This part closes the drive end of a 22 kg servo motor and bolts it to the machine, which has a 130 mm bore for a spigot 3.5 high and four M10 screws on a 165 mm circle at 45°, within a 150 mm square. Measured rearward from the mounting face, a 30 x 42 x 7 shaft seal sits at 3 to 10; the front bearing's 72 mm ring starts at 14.5, in a steel cup with an 80 mm pilot and a 106 mm flange seated at 16.5 by four M5 screws on a 95 mm circle at 45°; the motor body, bored 138, starts at 15.5, with M6 threads, for pan-head screws with heads 12 wide and 4.6 high, at (40, 67.5) and its quarter turns and a 4 mm dowel at (-40, 67.5); and the winding starts at 24. It carries 2,100 N radially, 350 N axially and 64 Nm at 110 °C in spray; yearly need 3,000.

Bearing load and motor weight both pass through this plate, and every fit shares one axis. A gravity die casting in A356 gives the ribbed shape cheaply at 3,000 a year, and turning then cuts the fits.

The middle is a 5 mm web. Eight 5 mm ribs behind it and four 13 mm spokes in front, on the diagonals toward the mounting screws, tie the hub to the rim without a solid block.

The M6 heads sit in notches 5.5 mm deep, below the mounting face so that it lies flat, with 10 mm of plate left under them. The seal stops on a 40.5 mm lip. The bearing ring rests on a shoulder at 14.5, and the bore around it takes the cup's pilot.

An 8 mm long register enters the body with 0.08 mm of play. Its groove leaves 1.55 mm for a 2 mm O-ring. The register ends at 23.5, just short of the winding.

CAD program (CadQuery, mm):

```python
"""Front shield."""

import cadquery as cq
from math import cos, radians, sin, tan

frame = 150
half = frame / 2
flange_t, flange_corner, flange_ease = 15.5, 10, 1
bolt_circle, bolt_hole = 165, 11
spigot_d, spigot_h = 130, 3.5
rim_d, hub_d, spoke_w, pocket_depth, pocket_corner = 117, 55, 13, 6, 4
screw_far, screw_near = 67.5, 40
notch_r, notch_depth, notch_flare = 7, 5.5, 10
wall_draft, core_draft = 1, 2.5
stock = 1.1
riser_floor = 3  # shuts the middle of a gravity casting under its riser, and is drilled out
web_t, rib_w, rib_top, rib_count, bay_corner = 5, 5, 18, 8, 3
flat_w = 90
front_register = 138
register_l = 8
register_play, register_wall = 0.08, 4
groove_w = 2.7
groove_depth = 1.55
groove_from = 2.5
dowel_hole = 4.1
dowel_depth = 6.5
lead_in = 0.5
seal_d, seal_w, seal_at, seal_lip_d = 42, 7, 3, 40.5
front_at = 14.5
front_boss_d = 87
retainer_d = 80
retainer_flange_d = 106
retainer_circle = 95
retainer_lobe = 13
retainer_seat = front_at + 2


def polar(r, angle):
    return r * cos(radians(angle)), r * sin(radians(angle))


def turned(point, angle):
    """A point (x, y, ...) turned about the origin."""
    c, s = polar(1, angle)
    return (point[0] * c - point[1] * s, point[0] * s + point[1] * c, *point[2:])


def lean(depth, angle):
    return depth * tan(radians(angle))


front_screws = [turned((screw_near, screw_far), 90 * k) for k in range(4)]
front_dowel = (-screw_near, screw_far)
mount_holes = [polar(bolt_circle / 2, 45 + 90 * k) for k in range(4)]
retainer_screws = [polar(retainer_circle / 2, 45 + 90 * k) for k in range(4)]
retainer_tap = (4.2, 15.5, 13.5)


def outline(points):
    """A closed outline through (x, y) or (x, y, corner radius)."""
    sketch = cq.Sketch().polygon([p[:2] for p in (*points, points[0])])
    for p in points:
        if len(p) > 2:
            corner = cq.selectors.NearestToPointSelector((p[0], p[1], 0))
            sketch = sketch.reset().vertices(corner).fillet(p[2])
    return sketch.reset()


def section(points):
    """A half section through (radius, z), revolved about Z."""
    return cq.Workplane("XZ").placeSketch(outline(points)).revolve(360, (0, 0, 0), (0, 1, 0))


def band(inner_d, outer_d, z0, z1):
    return section([(inner_d / 2, z0), (outer_d / 2, z0), (outer_d / 2, z1), (inner_d / 2, z1)])


def drilled(d, depth, thread=0, thread_depth=0):
    """The room of a blind hole from z = 0 downward, with the drill's point and, if tapped, its thread."""
    mouth = [(thread / 2, 0), (thread / 2, -thread_depth), (d / 2, -thread_depth)] if thread else [(d / 2, 0)]
    return section([(0, 0), *mouth, (d / 2, -depth), (0, -depth - lean(d / 2, 20))])


def tapped(thread, tap):
    return drilled(tap[0], tap[1], thread, tap[2])


def flange_points():
    """The sides are flush with the motor body's flat sides, 90 wide, and ease in from there toward the corners."""
    corner = [(half, flat_w / 2, 100), (half - flange_ease, half - flange_ease, flange_corner), (flat_w / 2, half, 100)]
    return [turned(p, 90 * k) for k in range(4) for p in corner]


def notch(centre, angle, flare, z):
    """The seat of a screw head, open toward the side that angle points to."""
    side = polar(notch_r, 90 + flare)
    far = (20, side[1] + lean(20 - side[0], flare))
    return (
        cq.Workplane("XY", origin=(0, 0, z))
        .moveTo(*side)
        .threePointArc((-notch_r, 0), (side[0], -side[1]))
        .lineTo(far[0], -far[1])
        .lineTo(*far)
        .close()
        .extrude(-(z + stock), taper=-core_draft)
        .rotate((0, 0, 0), (0, 0, 1), angle)
        .translate((*centre, 0))
    )


def edges_at(z, reach):
    """Selects the edges that lie at height z, up to reach from the middle."""
    return cq.selectors.BoxSelector((-reach, -reach, z - 0.01), (reach, reach, z + 0.01))


def front_shield_casting():
    """As cast, with stock on all faces that fit. The die parts at the back of the plate."""
    front, back, floor = -spigot_h - stock, flange_t + stock, pocket_depth - spigot_h
    web, ring_end, seal_end = floor + web_t, flange_t + register_l + stock, seal_at + seal_w
    ring_in, recess_r = front_register / 2 - register_wall, retainer_d / 2 - stock

    shield = (
        cq.Workplane("XY", origin=(0, 0, back))
        .placeSketch(outline(flange_points()))
        .extrude(-back - stock, taper=wall_draft)
        .union(section([(0, front), (spigot_d / 2 + stock, front), (spigot_d / 2 + stock + 0.2, -stock), (0, -stock)]))
        .union(section([(0, back), (front_register / 2 + stock + 0.3, back), (front_register / 2 + stock, ring_end), (0, ring_end)]))
    )

    # Room for the retainer's flange and screw heads, eight pockets between the ribs, and four bosses for the retainer's screws
    shield = shield.cut(section([(0, rib_top), (ring_in - 0.3, rib_top, 1), (ring_in, ring_end), (0, ring_end)]))
    bays = (
        cq.Sketch()
        .circle(ring_in - 1.6)
        .circle(front_boss_d / 2, mode="s")
        .push(retainer_screws)
        .circle(retainer_lobe / 2, mode="s")
        .reset()
    )
    for k in range(rib_count // 2):
        bays = bays.rect(2 * ring_in, rib_w, angle=k * 360 / rib_count, mode="s")
    bays = bays.clean().vertices().fillet(bay_corner).reset()
    shield = shield.cut(
        cq.Workplane("XY", origin=(0, 0, rib_top)).placeSketch(bays).extrude(web - rib_top, taper=core_draft)
    )
    shield = shield.edges(edges_at(web, half)).fillet(2)

    # Seats of the lip seal and the retainer, cored from the back
    shield = shield.cut(section([
        (0, front + riser_floor), (seal_lip_d / 2 - stock - 0.6, front + riser_floor, 1.5),
        (seal_lip_d / 2 - stock, seal_end + 1.5), (30.5, seal_end + 1.5, 1.5), (31, front_at + stock), (recess_r - 0.2, front_at + stock, 0.8),
        (recess_r, rib_top), (0, rib_top),
    ]))

    # Four pockets between hub, rim and spokes
    pockets = cq.Sketch().circle(rim_d / 2).circle(hub_d / 2, mode="s")
    for angle in (45, -45):
        pockets = pockets.rect(frame, spoke_w, angle=angle, mode="s")
    pockets = pockets.clean().vertices().fillet(pocket_corner).reset()
    shield = shield.cut(
        cq.Workplane("XY", origin=(0, 0, front)).placeSketch(pockets).extrude(floor - front, taper=4)
    )
    shield = shield.edges(edges_at(floor, rim_d / 2)).fillet(1.2)

    for k, centre in enumerate(front_screws):
        shield = shield.cut(notch(centre, 90 + 90 * k, notch_flare, notch_depth))
    for x, y in mount_holes:
        core = cq.Solid.makeCone(
            bolt_hole / 2 - stock, bolt_hole / 2 - stock - lean(back + stock, core_draft), back + stock
        )
        shield = shield.cut(cq.Workplane(obj=core.translate(cq.Vector(x, y, -stock))))
    return shield


def register_points(d, foot, way):
    """A register from its foot to its chamfered tip, as (radius, z); way is +1 or -1 along Z."""
    r = (d - register_play) / 2
    return [(r, foot), (r, foot + way * (register_l - 0.8)), (r - 0.5, foot + way * register_l)]


def retainer_recess():
    """From the ribs down to the bearing's shoulder, as (radius, z)."""
    rim, pilot = retainer_flange_d / 2 + 0.8, retainer_d / 2 + 0.01
    return [(rim, rib_top + 1), (rim, retainer_seat), (pilot + lead_in, retainer_seat), (pilot, retainer_seat - lead_in), (pilot, front_at)]


ring_end, seal_end = flange_t + register_l, seal_at + seal_w
shield = front_shield_casting()

# Flange face, spigot and seal seat
shield = shield.cut(section([
    (0, -8), (frame, -8), (frame, 0), (spigot_d / 2, 0), (spigot_d / 2, 0.6 - spigot_h), (spigot_d / 2 - 0.6, -spigot_h),
    (seal_d / 2 + 0.4, -spigot_h), (seal_d / 2, 0.6 - spigot_h), (seal_d / 2, seal_end), (seal_lip_d / 2, seal_end),
    (seal_lip_d / 2, seal_end + 2), (0, seal_end + 2),
]))

# Joint face, register and O-ring groove
shield = shield.cut(section([
    (frame, flange_t), *register_points(front_register, flange_t, 1), (60, ring_end),
    (60, ring_end + 2), (frame, ring_end + 2),
]))
shield = shield.cut(band(front_register - 2 * groove_depth, frame, flange_t + groove_from, flange_t + groove_from + groove_w))

# Shoulder of the bearing; pilot 80 H7, seat and threads of its retainer
shield = shield.cut(section([(0, front_at), *retainer_recess()[::-1], (0, rib_top + 1)]))
for x, y in retainer_screws:
    shield = shield.cut(tapped(5, retainer_tap).translate((x, y, retainer_seat)))

joint_face = cq.Workplane("XY", origin=(0, 0, flange_t))
shield = shield.cut(joint_face.pushPoints(mount_holes).circle(bolt_hole / 2).extrude(-(flange_t + 1)))
shield = shield.cut(joint_face.pushPoints(front_screws).circle(3.3).extrude(-flange_t, combine=False))
shield = shield.cut(drilled(dowel_hole, dowel_depth).translate((*front_dowel, flange_t)))

result = shield
```
